- Holds the lift motor of an indoor robot upright over its belt pulley.
- Datum: the motor's axis, x forward, z = 0 on the steel base plate.
- Motor: 42 mm diameter, 0.8 kg, shaft down. Its face must sit at z = 71. It has a 25 mm pilot and four M4 threads on a 35 mm circle, at 45° to x.
- Pulley: from z = 46 to 67. It is 36 mm across its flanges, which end at z = 60; above them is a hub of 24 mm diameter. The belt leaves it backward to a shaft 65 mm away, at a mean height of 53 mm.
- The belt must be tensioned by moving the motor at least 2 mm either way along x.
- Base plate: four M5 threads at x = ±14, y = ±63.
- Load: about 300 N of belt pull on the motor's shaft.
- A round housing of 46 mm diameter stands about the other shaft.
- 2,000 a year.

Only 4 mm lie between the pulley's top and the motor's face. A thicker roof would reach down round the turning hub, with only 0.65 mm to spare in the pilot's hole; 3 mm sheet stays 1 mm above it. A folded arch of S235 does the whole job in one piece, laser-cut and zinc-plated.

I stand its legs to the left and right of the pulley. The belt then runs out freely between them, and its pull lies in the plane of the sheet. 300 N at 53 mm is 16 N m, which two legs 52 mm wide carry at 6 MPa. Turned through 90° they would block the belt and bend across the thin sheet, at some ten times the stress.

The legs are 90 mm apart inside, well clear of the pulley. The feet turn outward, where a driver reaches the M5 screws from above. Their holes are slots that let the whole bracket slide 2.5 mm each way to tension the belt. The roof has a 25.3 mm hole for the pilot and four holes for the motor's screws. Their button heads, 7.6 mm wide and 2.2 mm high, hang under the roof beside the pulley's hub, 1.7 mm clear of it. The flanges would hide them from a driver, so the pulley goes on after them.

The part in build123d (millimetres):

```python
"""Motor bracket. Its slots let the motor slide to tension the belt; z = 0 on the base plate."""

from math import cos, radians, sin, tan
from build123d import *

def pair(x, y):
    return [(x, y), (x, -y)]


def quad(x, y):
    return pair(x, y) + pair(-x, y)


def polar(r, angle, about=(0, 0)):
    return about[0] + r * cos(radians(angle)), about[1] + r * sin(radians(angle))


CLEAR = {2: 2.4, 3: 3.4, 4: 4.5, 5: 5.5, 6: 6.6, 8: 8.4}  # clearance holes
CHASSIS_Z = 43
CHASSIS_T = 5
CHASSIS_TOP = CHASSIS_Z + CHASSIS_T
MOTOR_Z = 119
MOTOR_PILOT = 25
MOTOR_SCREWS, MOTOR_FEET, MOTOR_BRACKET_T = [polar(17.5, a) for a in (45, 135, 225, 315)], quad(14, 63), 3
ON = (Align.CENTER, Align.CENTER, Align.MIN)
CUT = Mode.SUBTRACT


def at(points, z, way=Rot()):
    """Places on a level plane."""
    return [Pos(x, y, z) * way for x, y in points]


def rounds(places, d, h, mode=Mode.ADD, draft=0):
    """Round bosses or holes from each place along its z axis, widening by the draft."""
    with Locations(*places):
        if draft:
            Cone(d / 2, d / 2 + h * tan(radians(draft)), h, align=ON, mode=mode)
        else:
            Cylinder(d / 2, h, align=ON, mode=mode)


def holes(places, d, depth):
    rounds(places, d, depth, CUT)


def rounded(points, radii=0):
    """A polygon with a radius at each corner."""
    radii = radii if isinstance(radii, (list, tuple)) else [radii] * len(points)
    corners = [Vector(*p) for p in points]
    turns = []
    for before, corner, after, r in zip(corners[-1:] + corners, corners, corners[1:] + corners[:1], radii):
        a, b = (before - corner).normalized(), (after - corner).normalized()
        half = radians(a.get_angle(b)) / 2
        turns.append([corner + a * (r / tan(half)), corner + (a + b).normalized() * (r / sin(half) - r), corner + b * (r / tan(half))] if r else [corner])
    edges = []
    for turn, following in zip(turns, turns[1:] + turns[:1]):
        edges += [Edge.make_three_point_arc(*turn)] if len(turn) == 3 else []
        edges += [Edge.make_line(turn[-1], following[0])] if (turn[-1] - following[0]).length > 1e-6 else []
    face = Face(Wire(edges))
    return face if face.normal_at().Z > 0 else -face


def shifted(points, by, closed=False):
    """The corners of a line, moved to its left."""
    corners = [Vector(*p) for p in points]
    lefts = [(b - a).normalized().rotate(Axis.Z, 90) for a, b in zip(corners, corners[1:] + corners[:closed])]
    sides = zip(lefts[-1:] + lefts, lefts) if closed else zip(lefts[:1] + lefts, lefts + lefts[-1:])
    return [tuple(p + (a + b) * (by / (1 + a.dot(b))))[:2] for p, (a, b) in zip(corners, sides)]


def folded(points, t):
    """The section of a bent sheet that lies to the left of these corners; bends have an inside radius of t."""
    lefts = [(b[0] - a[0]) * (c[1] - b[1]) > (b[1] - a[1]) * (c[0] - b[0]) for a, b, c in zip(points, points[1:], points[2:])]
    near, far = [0, *(2 * t if left else t for left in lefts), 0], [0, *(t if left else 2 * t for left in lefts), 0]
    return rounded(points + shifted(points, t)[::-1], near + far[::-1])


def hat(inner, height, foot, t):
    """The section of the arch: inside width and height, and how far its feet reach from the middle."""
    y = inner / 2
    return folded([(-foot, 0), (-y, 0), (-y, height), (y, height), (y, 0), (foot, 0)], t)


under, y = MOTOR_Z - MOTOR_BRACKET_T - CHASSIS_TOP, MOTOR_FEET[0][1]
with BuildPart() as bracket:
    extrude(Plane.YZ * hat(2 * (y - 18), under, y + 9, MOTOR_BRACKET_T), 26, both=True)
    holes(at([(0, 0)], under), MOTOR_PILOT + 0.3, MOTOR_BRACKET_T)
    holes(at(MOTOR_SCREWS, under), CLEAR[4], MOTOR_BRACKET_T)
    with BuildSketch():
        with Locations(*MOTOR_FEET):
            SlotOverall(CLEAR[5] + 5, CLEAR[5])
    extrude(amount=MOTOR_BRACKET_T, mode=CUT)

result = bracket.part
```
